On a field robot's rocker yoke, a round post carries the ball joint of a link. This piece braces the post where it leaves the yoke.

- The yoke is 8 mm S355 plate, sloping at 45° where the post is welded on.
- The post is 20 mm in diameter and horizontal. Its axis meets the slope 65 mm from the ball's centre.
- The space to use is the 45° corner between the post's underside and the slope below it. The slope runs 39 mm down from that corner, then the plate bends to vertical.
- In a hard stop the ball takes 242 N vertically and 434 N sideways, in either direction.
- The post ends 59 mm from the slope, and the link's eye, 26 mm across, swings just beyond its end.
- Weldable, outdoors; 20 a year.

The vertical load tries to peel the post off the slope, so the brace stands upright under it. It is a triangle, 27 mm along the post, 38 mm down the slope, and with a vertical free edge of 27 mm, less its inner tip. That leaves 17 mm to weld along the post and 24 mm down the slope.

The corner starts 10 mm out from where the post's axis meets the slope, so the support ends at 37 mm. The vertical load's free lever drops from 65 to 28 mm, and the ball joint keeps its room. Sideways the brace adds little, and that is the larger load: 434 × 65 = 28 N m, or 36 MPa in the post. Vertically, without the brace, it would be 242 × 65 = 16 N m, or 20 MPa. Both together make 41 MPa, which even mild steel bears with ease, so the brace is a reserve: the post's strength doesn't rest on it.

It is laser-cut from the yoke's own 8 mm S355, so it needs no extra stock and welds like to like. The corners are rounded by 1 mm. On a full triangle that wouldn't clear the post's own weld: the inner tip would stand only 1.6 mm from the root, and a bead there would hold the brace off. So the tip is cut off upright, 10 mm out from the corner. A 5 mm fillet round the post passes behind the cut with 5 mm to spare, so the post is welded all round first, and the brace after it.

CAD program (CadQuery, mm):

```python
"""Post gusset. In the corner between the post's underside and the yoke's slope.
The origin is that corner, 10 mm out and 10 mm down from where the post's axis meets the slope; x runs out along the post, y up."""

import cadquery as cq

YOKE_T = 8
GUSSET = 27
SNIPE = 10  # the inner tip is cut off here, to clear the post's own weld

gusset = (
    cq.Workplane("XY")
    .polyline([(SNIPE, 0), (SNIPE, -SNIPE), (GUSSET, -GUSSET), (GUSSET, 0)])
    .close()
    .extrude(YOKE_T / 2, both=True)
    .edges("|Z")
    .fillet(1)
)

result = gusset
```
